- Belly of a mapping drone, housing its slide-in battery. 100 a year.
- Datum: aircraft centre, ground z = 0, y aft.
- Top shell meets it at z 200, where four Ø20 arms leave.
- Frame plate: underside z 187. M3 screws enter the arm clamps at (±66.9, −76.4), (±54.5, −93.4), (±52.6, 96.4), (±64.7, 79.2), and the leg brackets at (±61, 2.5), (±61, −9.5).
- Battery: 1.33 kg, 76 wide, y −21 to 135, z 109.3 to 179.4, leaves aft. Side rails 1.6 × 3 at z 168.5 (left) and 172.5 (right).
- Floating contact block, 30 × 10 × 13, centred at y −28.
- Two foam pads, 8 thick, press the battery aft with 27 N.
- Latch: 20 wide, M3 at (±5.5, 85), seat z 102.8; a microswitch sits under it.
- Payload hangers: Ø6 at (±25.5, −84) and (±25.5, −136).
- An antenna pod on each nose flank.
- Corner landings at about 4 g; drizzle.

Belly and battery tunnel are one piece, so rails, latch and contacts keep their places to each other. The grooves, hoods and niche would need many slides in a mould. At 100 a year I sinter it in PA12, with walls of 1.4 mm.

The tunnel is 76.8 mm wide, 0.8 mm more than the battery, and its mouth flares by 1 mm each side. Grooves at unlike heights refuse a battery that is back to front. Four stops stand 1.5 mm beyond its home position: the latch gets its overtravel, and a hard push ends on the stops before it reaches the contacts.

In a corner landing the battery presses down with 1.33 × 4 × 9.8 = 52 N. The tunnel's floor carries it, and gussets tie the tunnel to the belly. Windows in sides and floor take weight out.

Pillars bring the screws up to the frame. A lip 3 mm above the joint locates the top shell and backs its seal. Hoods over the cooling slots open only toward the outer wall, so spray runs back out. The antenna lead's hole lies at (−35, −42), where its grommet's Ø12.5 flange clears the nearest hood by 0.25 mm; 1 mm farther out, the flange would run 0.75 mm into it.

The part in CadQuery (millimetres):

```python
"""Lower shell. The belly, with the tunnel into which the battery slides from behind."""

import math
import cadquery as cq

ROTOR_X, ROTOR_Y = 222.5, 202.5
ARM_Z = 200  # arm axes and the parting of the shells
ARM_ANGLE = {1: 35, -1: 36}  # rear and front arms, from the x axis
ROTORS = [(1, -1), (-1, -1), (-1, 1), (1, 1)]  # front left, front right, rear right, rear left
CLEAR = {2: 2.4, 2.5: 2.9, 3: 3.4, 4: 4.5}
ARM_D = 20
CLAMP_END = -194
CLAMP_H = 11.5
SHOULDER_SCREWS = [(-200, 10.5), (-200, -10.5)]
COLLAR_X = -186  # where the arm leaves the shell
PLATE_T = 1.5
LOWER_Z, UPPER_Z = ARM_Z - CLAMP_H - PLATE_T, ARM_Z + CLAMP_H
PAYLOAD_POSTS = [(x, y) for y in (-84, -136) for x in (25.5, -25.5)]
PDB_PLUGS = {"button": (-8, 21), "controller": (-35, 1.25), "payload": (14.3, -26.5), "battery": (-26, 7), "latch": (-11.5, 22)}  # x and y of the plugs on the power board above the belly
GROMMET_HOLE = 10
PAYLOAD_WAY = (PDB_PLUGS["payload"][0], -42)
COAX_WAY = (-35, -42)  # its grommet's flange, 12.5 across, clears the hood by 0.25
WALL = 1.4
SEAM = 0.8
BLEND = 2.5
WAIST_X, LUG_X, LEG_Y = 60.5, 65.5, -3.5
TAIL = [(32, 136), (59.5, 105.5), (79, 76), (WAIST_X, 57)]
NOSE = [(WAIST_X, -46), (87, -70.5), (66, -101.5), (30, -143.5), (19, -149)]
LUG = [(WAIST_X, LEG_Y + 18), (LUG_X, LEG_Y + 14.5), (LUG_X, LEG_Y - 14.5), (WAIST_X, LEG_Y - 18)]
RIM = [(13, 127.5), (20, 136), *TAIL, *LUG, *NOSE]
FLOOR_Z = 180.5
CHINE_Z = 186
CHINE_LEAN = 30
TAIL_RAMP = (184, 63)  # leads the battery in: height and lean
VENT, VENT_X, VENT_ROWS, HOOD_GAP, HOOD_T = (13, 2.5), 49, [(-42, -35, -28, -21), (20, 27, 34, 41, 48)], 2.8, 1  # cooling slots in the belly, under hoods
LUG_SCREWS = [(61, 6), (61, -6)]
POD_ANTENNAS = [(32.5, 8), (50, 10.5)]
POD_SCREW_U = 41.2
POD_SCREW_Z = 190.5
POD_DUCT_Z = 194
BRACKET_W = 20
PACK_W = 76
PACK_Y = (-21, 135)
PACK_Z = (109.3, FLOOR_Z - 1.1)
PLUG_SIZE = (30, 10, 13)
PLUG_SCREW_X = 11
PLUG_GAP = 2
PLUG_FLOAT = 0.6
FLOAT_HOLE = 6.5
FLOAT_FLANGE = 1
PLUG_Y, PLUG_Z = PACK_Y[0] - PLUG_GAP - PLUG_SIZE[1] / 2, FLOOR_Z - FLOAT_FLANGE - PLUG_SIZE[2]
SUPPLY_WAY = (12.8, 18)  # the belly's hole over the contact block passes the XT60 plug, 8.2 x 15.6
PAD = (12, 25, 8)
PAD_SQUEEZE = 2
OVERTRAVEL = 1.5
BAY_Y, BAY_PLAY, BAY_FLARE = (PACK_Y[0] - PAD[2] + PAD_SQUEEZE, 122), 0.8, 1
BAY_WINDOW, BAY_WINDOW_Y = (54, 40), (2, 50)  # in the tunnel's floor
GUIDE_Z, GUIDE, GUIDE_PLAY = {1: 168.5, -1: 172.5}, (1.6, 3), 0.2  # the rails lie at unlike heights, so that the pack goes in one way only
LATCH_Y = (80, 96)
LATCH_W = 20
LATCH_T = 3
LATCH_STROKE = 3.2
LEAF_Z = PACK_Z[0] - 0.3
LATCH_Z = LEAF_Z - LATCH_T - LATCH_STROKE
TROUGH_END = 132
TROUGH_T = 2.4
LATCH_SCREWS = [(x, LATCH_Y[0] + 5) for x in (5.5, -5.5)]
SWITCH = (5.4, 13.3, 7)
SWITCH_Y = 124.2
SWITCH_TOP = LATCH_Z - 0.3
SWITCH_SCREWS, SWITCH_LUG = [(SWITCH_Y + y, SWITCH_TOP - 5.3) for y in (3.25, -3.25)], 8.3
SWITCH_WAY, SWITCH_HOLE, SWITCH_LEAD = (45, 107), 6.5, 1.6  # with its slit grommet out, the hole passes the lead's plug
CLIP_Y, CLIP_Z, CLIP_OFF = 112.5, (118, 150), 1.7  # clips for that lead on the tunnel's left side
HANGER_D = 6


def rods(d, z0, z1, points=((0, 0),)):
    return cq.Workplane(origin=(0, 0, z0)).pushPoints(points).circle(d / 2).extrude(z1 - z0)


def block(x, y, z):
    """A box between the limits x, y and z; one number is a centred width."""
    spans = [v if isinstance(v, tuple) else (-v / 2, v / 2) for v in (x, y, z)]
    return cq.Workplane(origin=tuple(sum(s) / 2 for s in spans)).box(*(abs(s[1] - s[0]) for s in spans))


def placed(tool, places):
    """Copies of the tool, one at each place."""
    return cq.Workplane(obj=cq.Compound.makeCompound([tool.val().moved(place) for place in places]))


def lofted(sections):
    """A ruled loft through outlines in x and z, each at its y."""
    wires = [cq.Wire.makePolygon([cq.Vector(x, y, z) for x, z in points], close=True) for y, points in sections]
    return cq.Workplane(obj=cq.Solid.makeLoft(wires, True))


def both_sides(half):
    return [*half, *[(-x, y) for x, y in reversed(half)]]


def heading(k):
    sx, sy = ROTORS[k]
    angle = math.radians(ARM_ANGLE[sy])
    return math.degrees(math.atan2(sy * math.sin(angle), sx * math.cos(angle)))


ARMS = [cq.Location((sx * ROTOR_X, sy * ROTOR_Y, ARM_Z), (0, 0, 1), heading(k)) for k, (sx, sy) in enumerate(ROTORS)]
SIDES = [cq.Location((0, LEG_Y, 0), (0, 0, 1), a) for a in (0, 180)]


def in_plan(frames, points):
    return [(frame * cq.Location((x, y, 0))).toTuple()[0][:2] for frame in frames for x, y in points]


CONTACT_SCREWS = [(s * PLUG_SCREW_X, PLUG_Y) for s in (1, -1)]
SHELL_SCREWS = [*in_plan(ARMS, SHOULDER_SCREWS), *in_plan(SIDES, LUG_SCREWS)]


def pod_wall(side):
    """The nose's wall on that side: y along it, x outward on the left and inward on the right."""
    (x0, y0), (x1, y1) = NOSE[2:4]
    return cq.Location((side * x0, y0, 0), (0, 0, 1), side * math.degrees(math.atan2(x1 - x0, y0 - y1)))


def pod_point(side, u, z):
    """A place at the pod, with its z outward from the wall."""
    return pod_wall(side) * cq.Location((0, -u, z), (0, 1, 0), side * 90)


def rim(inset, z0, z1):
    """The shell's plan, drawn in by inset and with its corners rounded, between two heights."""
    plan = cq.Workplane(origin=(0, 0, z0)).polyline(both_sides(RIM)[::-1]).close()
    if inset:
        plan = plan.offset2D(-inset, "intersection")
    body = plan.extrude(z1 - z0)
    if inset < BLEND:
        body = body.edges("|Z").fillet(BLEND - inset)
    return body


def leaning(a, b, z, lean):
    """The plane through the plan's edge a-b at height z that leans in by lean; the plan runs clockwise."""
    along = (b[0] - a[0], b[1] - a[1], 0)
    return cq.Plane((*a, z), along, (-along[1], along[0], math.dist(a, b) * math.tan(math.radians(lean))))


def arm_collars(z0, z1):
    """The short cones round the arms where they leave the shell, between two heights."""
    cone = cq.Solid.makeCone(14.5, 12, 5, cq.Vector(COLLAR_X - 5, 0, 0), cq.Vector(1, 0, 0))
    return placed(cq.Workplane(obj=cone), ARMS).intersect(block(400, 400, (z0, z1))).cut(rim(WALL / 2, z0, z1))


def limb_ways(gap):
    """The arms and leg brackets where they pass the shells' wall, with a gap all round."""
    start = CLAMP_END - 3
    arm = cq.Workplane("YZ", origin=(start, 0, 0)).circle(ARM_D / 2 + gap).extrude(COLLAR_X + 2 - start)
    bracket = block((WAIST_X - 5, LUG_X + 5), BRACKET_W + 2 * gap, (ARM_Z - CLAMP_H - gap, UPPER_Z + gap))
    return placed(arm, ARMS).union(placed(bracket, SIDES))


def hull(inset):
    """The lower shell's outside, or the room inside it."""
    body = rim(inset, FLOOR_Z + inset, ARM_Z - SEAM / 2 + inset)
    # a chine along the nose and the tail's quarters
    runs = (TAIL[:3], both_sides(NOSE[1:]), both_sides(TAIL[:3])[3:])
    planes = [leaning(a, b, CHINE_Z, -CHINE_LEAN) for run in runs for a, b in zip(run, run[1:])]
    planes.append(leaning((0, TAIL[0][1]), TAIL[0], TAIL_RAMP[0], -TAIL_RAMP[1]))
    for plane in planes:
        body = body.cut(cq.Workplane(plane).workplane(offset=-inset).rect(1000, 1000).extrude(100))
    return body


def guide_section(side, out, more):
    """Across the battery's rail on that side, or its groove: wider by out and higher by more on each face."""
    z, half, inner = GUIDE_Z[side], GUIDE[1] / 2 + more, PACK_W / 2 - 0.5
    edge = PACK_W / 2 + GUIDE[0] + out
    return [(side * inner, z - half), (side * edge, z - half), (side * edge, z + half), (side * inner, z + half)]


def guide_groove(side, wall):
    """The groove with its flared mouth, or, grown by the wall, the rib that it lies in."""
    play = GUIDE_PLAY + wall
    return lofted([(y, guide_section(side, play + flare / 2, play + flare)) for y, flare in ((BAY_Y[0] - wall, 0), (BAY_Y[1] - 10, 0), (BAY_Y[1], 1.5))])


def lead_clip():
    """On a wall at x = 0; the lead runs along z, and is pressed in through the mouth."""
    return (
        block((-0.5, CLIP_OFF + 1.6), SWITCH_LEAD + 2.6, 3)
        .cut(rods(SWITCH_LEAD + 0.3, -2, 2, [(CLIP_OFF, 0)]))
        .cut(block((CLIP_OFF, CLIP_OFF + 2), SWITCH_LEAD - 0.4, 4))
    )


def vent_hoods(row):
    """Each roofs a row of slots and opens only toward the belly's wall, so that spray runs back out and can't reach the boards."""
    floor, inner, outer = FLOOR_Z + WALL, VENT_X - VENT[0] / 2, VENT_X + VENT[0] / 2
    front, rear = row[0] - VENT[1] / 2, row[-1] + VENT[1] / 2
    return (
        block((inner - HOOD_T, outer + 0.8), (front - HOOD_T, rear + HOOD_T), (floor - 0.5, floor + HOOD_GAP + HOOD_T))
        .cut(block((inner, outer + 1), (front, rear), (floor - 0.5, floor + HOOD_GAP)))
        .mirror("YZ", union=True)
    )


def battery_tunnel():
    """Open to the rear, with grooves for the pack's rails, windows in its sides and floor, gussets to the belly and a trough for the latch, whose floor stops the leaf and carries its switch."""
    bay, floor, trough, foot = PACK_W + BAY_PLAY, PACK_Z[0], LATCH_W + BAY_PLAY, LATCH_Z - TROUGH_T
    niche, niche_end = PLUG_SIZE[0] + 2 * PLUG_FLOAT, PLUG_Y - PLUG_SIZE[1] / 2 - 0.3

    def mouth(flare):
        return both_sides([(bay / 2 + flare, FLOOR_Z), (bay / 2 + flare, floor - flare)])

    tunnel = block(bay + 2 * WALL, (BAY_Y[0] - WALL, BAY_Y[1]), (floor - WALL, FLOOR_Z))
    tunnel = tunnel.faces("<Z").edges("|Y").fillet(1.5)
    rib = both_sides([(bay / 2 + WALL + BAY_FLARE, FLOOR_Z), (bay / 2 + WALL + BAY_FLARE, floor - WALL - 2), (trough / 2 + 2, foot)])
    tunnel = tunnel.union(cq.Workplane("XZ", origin=(0, BAY_Y[1], 0)).polyline(rib).close().extrude(3))
    tunnel = tunnel.union(block(niche + 2 * WALL, (niche_end - WALL, BAY_Y[0]), (PLUG_Z - PLUG_FLOAT - WALL, FLOOR_Z)))
    for side in GUIDE_Z:
        tunnel = tunnel.union(guide_groove(side, 1.2))
    for y in (LEG_Y, 86):
        for s in (1, -1):
            gusset = [(s * (bay / 2 + WALL), FLOOR_Z), (s * 55, FLOOR_Z), (s * (bay / 2 + WALL), FLOOR_Z - 16.5)]
            tunnel = tunnel.union(cq.Workplane("XZ", origin=(0, y, 0)).polyline(gusset).close().extrude(1, both=True))
    tunnel = tunnel.cut(lofted([(BAY_Y[0], mouth(0)), (BAY_Y[1] - 2.5, mouth(0)), (BAY_Y[1], mouth(BAY_FLARE))]))
    tunnel = tunnel.cut(block(niche, (niche_end, BAY_Y[0]), (PLUG_Z - PLUG_FLOAT, FLOOR_Z)))
    for side in GUIDE_Z:
        tunnel = tunnel.cut(guide_groove(side, 0))
    for y in (-14, 28, 70):
        window = [(y, floor + 13), (y + 28, floor + 13), (y + 42, FLOOR_Z - 19), (y + 14, FLOOR_Z - 19)]
        tunnel = tunnel.cut(cq.Workplane("YZ").polyline(window).close().extrude(bay, both=True).edges("|X").fillet(4))
    for y in BAY_WINDOW_Y:
        tunnel = tunnel.cut(cq.Workplane(origin=(0, y, floor - WALL)).rect(*BAY_WINDOW).extrude(WALL).edges("|Z").fillet(8))
    # the pack's corners meet these before its socket meets the contact block
    stop = block(2.4, (BAY_Y[0], PACK_Y[0] - OVERTRAVEL), 10)
    tunnel = tunnel.union(placed(stop, [cq.Location((s * (PACK_W / 2 - 2.5), 0, z)) for s in (1, -1) for z in (floor + 8, FLOOR_Z - 8)]))
    flank, front = SWITCH[0] / 2, SWITCH_Y - SWITCH[1] / 2
    return (
        tunnel.union(block(trough + 4, (LATCH_Y[0] - TROUGH_T, TROUGH_END), (foot, floor)))
        .cut(block(trough, (LATCH_Y[0] - 0.4, TROUGH_END), (LATCH_Z, floor)))
        .cut(rods(CLEAR[3], foot, LATCH_Z, LATCH_SCREWS))
        .union(block((flank, flank + SWITCH_LUG), (front, front + SWITCH[1]), (SWITCH_SCREWS[0][1] - 2.6, foot)))
        .cut(block((-flank - 0.3, flank), (front - 0.3, TROUGH_END), (foot, LATCH_Z)))
        .cut(cq.Workplane("YZ", origin=(flank, 0, 0)).pushPoints(SWITCH_SCREWS).circle(1.7 / 2).extrude(SWITCH_LUG))
        .union(placed(lead_clip(), [cq.Location((bay / 2 + WALL, CLIP_Y, z)) for z in CLIP_Z]))
    )


top = ARM_Z - SEAM / 2
lip = (  # locates the top shell and backs the gasket
    rim(WALL - 0.3, top - 2, top)
    .union(rim(WALL + 0.3, top, top + 3))
    .cut(rim(WALL + 1.3, top - 2, top + 3))
    .cut(placed(block((CLAMP_END - 3, COLLAR_X), ARM_D + 3, (-SEAM / 2, 5)), ARMS))
)
pod_screws = [pod_point(side, POD_SCREW_U, POD_SCREW_Z) for side in (1, -1)]
pod_ducts = [pod_point(side, u, POD_DUCT_Z) for side in (1, -1) for u, _ in POD_ANTENNAS]

shell = hull(0).cut(hull(WALL)).union(lip).union(arm_collars(CHINE_Z, top)).cut(limb_ways(0.4))

# pillars
shell = (
    shell.union(rods(7, FLOOR_Z + 1, LOWER_Z, in_plan(ARMS, SHOULDER_SCREWS)))
    .union(rods(HANGER_D + 3, FLOOR_Z + 1, LOWER_Z, PAYLOAD_POSTS))
    .union(rods(6.6, FLOOR_Z + 1, ARM_Z - CLAMP_H, in_plan(SIDES, LUG_SCREWS)))
    .union(placed(rods(7, -5.5, -0.5), pod_screws))
)
for row in VENT_ROWS:
    shell = shell.union(vent_hoods(row))
shell = shell.union(battery_tunnel())

# ways for the leads of battery, scanner and latch, grommets of the contact block, cooling slots
supply = cq.Workplane(origin=(0, PLUG_Y + (SUPPLY_WAY[1] - PLUG_SIZE[1]) / 2, FLOOR_Z)).rect(*SUPPLY_WAY).extrude(WALL).edges("|Z").fillet(2)
vents = [(s * VENT_X, y) for s in (1, -1) for row in VENT_ROWS for y in row]
shell = (
    shell.cut(supply)
    .cut(rods(GROMMET_HOLE, FLOOR_Z, FLOOR_Z + WALL, [PAYLOAD_WAY, COAX_WAY]))
    .cut(rods(SWITCH_HOLE, FLOOR_Z, FLOOR_Z + WALL, [SWITCH_WAY]))
    .cut(rods(FLOAT_HOLE, FLOOR_Z, FLOOR_Z + WALL, CONTACT_SCREWS))
    .cut(cq.Workplane(origin=(0, 0, FLOOR_Z)).pushPoints(vents).rect(*VENT).extrude(WALL))
    .cut(rods(CLEAR[3], FLOOR_Z, ARM_Z, SHELL_SCREWS))
    .cut(rods(HANGER_D + 0.5, FLOOR_Z, LOWER_Z, PAYLOAD_POSTS))
    .cut(placed(rods(4, -6, 1), pod_screws))
    .cut(placed(rods(6, -4, 1), pod_ducts))
)

result = shell
```
